Behind the camera of a pipe crawler, wires must turn from a duct into the camera's socket, and a lamp cable must branch off. This part closes that space against water at 1 bar and can be removed for soldering.

It mates with a flat rear face, measured from the socket's centre:

- Wire openings: 11 mm at the centre, widened on one side by a keyway that reaches 7.8 mm from it, and 10 mm at 30.5 mm below it.
- A 3 mm hole, 13.5 mm to one side and 11 mm down, must stay outside the sealed space.
- M3 threads at ±17 mm, 14 mm above and 20 mm below.
- Face available: ±34 mm wide from 28 mm above to 31 mm below, then, past an 8.5 mm fillet, ±14 mm down to 50 mm below.
- The lamp cable, 4.2 mm, leaves rearward through a bought gland with an M8 thread 5 mm long.

Quantity: 150 a year.

Both openings lie on one vertical line, so the wire room is a straight slot, 14 mm wide and 11 mm deep, with round ends. It runs on to 14 mm above the centre, where the lamp cable's gland screws in. The floor is 5 mm thick because the gland's thread is 5 mm long.

The O-ring groove follows the slot at a 9.5 mm radius, which keeps it inside the 3 mm hole and outside the keyway. Water at 1 bar presses on about 1130 mm², some 113 N, and pushes the cover onto its seat.

Its four corners carry the M3 screws. Their heads are sunk 5.5 mm, and the outline draws in between the lower pair and the foot to stay on the narrow part of the face. I mill it from 6061 plate in two clampings and anodise it; the outer edge is chamfered 1 mm.

The model, in build123d:

```python
"""Carrier cover. The socket's axis is x = z = 0, z points up, and the mating face lies at y = 102."""

from math import acos, atan2, cos, degrees, hypot, radians, sin
from build123d import *

SIDES = (1, -1)  # the crawler's left (+x) and right (-x); its nose points to -y
LEFT = (1, 0, 0)
BACK = (0, 1, 0)
BELOW = (Align.CENTER, Align.CENTER, Align.MAX)
CUT = Mode.SUBTRACT


def polar(r, angle, centre=(0, 0)):
    return centre[0] + r * cos(radians(angle)), centre[1] + r * sin(radians(angle))


def on(normal, *points):
    """Places on a face: z points out of it."""
    across = (0, normal[0], 0) if normal[0] else LEFT
    return [Plane(p, x_dir=across, z_dir=normal).location for p in points]


CLEARANCE = {1.6: 1.8, 2: 2.4, 2.5: 2.9, 3: 3.4, 4: 4.5, 5: 5.5, 6: 6.6}
GLAND = {1: (1.3, 0.78), 1.2: (1.6, 0.9), 1.5: (2.1, 1.15)}  # O-ring cord: width and depth of its face groove
CARRIER_L = 102
DUCT_Z = -30.5
BACK_COVER_T, BACK_GLAND_Z = 16, 14
BACK_SCREWS = on(BACK, *[(s * 17, CARRIER_L, z) for s in SIDES for z in (-20, 14)])


def bore(places, d, depth, above=0):
    with Locations(*[p * Pos(0, 0, above) for p in places]):
        Cylinder(d / 2, depth + above, align=BELOW, mode=CUT)


def lifted(places, height):
    return [p * Pos(0, 0, height) for p in places]


def along_y(sketch, start, end, mode=Mode.ADD):
    """Extrudes a sketch in (x, z)."""
    extrude(Plane.XZ.offset(-start) * sketch, end - start, dir=BACK, mode=mode)


def belt(*circles):
    """The taut outline round circles (u, v, r), listed anticlockwise."""
    pairs = list(zip(circles, circles[1:] + circles[:1]))
    normals = [degrees(atan2(b[1] - a[1], b[0] - a[0]) - acos((a[2] - b[2]) / hypot(b[0] - a[0], b[1] - a[1]))) for a, b in pairs]
    with BuildSketch() as shape:
        with BuildLine():
            for k, (a, b) in enumerate(pairs):
                wrap = (normals[k] - normals[k - 1]) % 360
                ThreePointArc(*[polar(a[2], normals[k] - wrap * share, a) for share in (1, 0.5, 0)])
                Line(polar(a[2], normals[k], a), polar(b[2], normals[k], b))
        make_face()
    return shape.sketch


def seal_groove(path, cord):
    """The face groove of an O-ring; path(grow) is the area that its middle line encloses."""
    with BuildSketch() as shape:
        add(path(GLAND[cord][0] / 2))
        add(path(-GLAND[cord][0] / 2), mode=CUT)
    return shape.sketch


def back_seal(grow=0):
    return belt((0, DUCT_Z, 9.5 + grow), (0, BACK_GLAND_Z, 9.5 + grow))


with BuildPart() as cover:
    along_y(belt((0, DUCT_Z, 13), (17, -20, 5), (17, 14, 5), (0, BACK_GLAND_Z, 13), (-17, 14, 5), (-17, -20, 5)), CARRIER_L, CARRIER_L + BACK_COVER_T)
    chamfer(cover.faces().sort_by(Axis.Y)[-1].edges(), 1)
    along_y(back_seal(-2.5), CARRIER_L, CARRIER_L + BACK_COVER_T - 5, CUT)
    along_y(seal_groove(back_seal, 1.5), CARRIER_L, CARRIER_L + GLAND[1.5][1], CUT)
    bore(BACK_SCREWS, CLEARANCE[3], 0, above=BACK_COVER_T)
    bore(lifted(BACK_SCREWS, BACK_COVER_T), 6, 5.5)
    bore(on(BACK, (0, CARRIER_L + BACK_COVER_T, BACK_GLAND_Z)), 8, 5)

result = cover.part
```
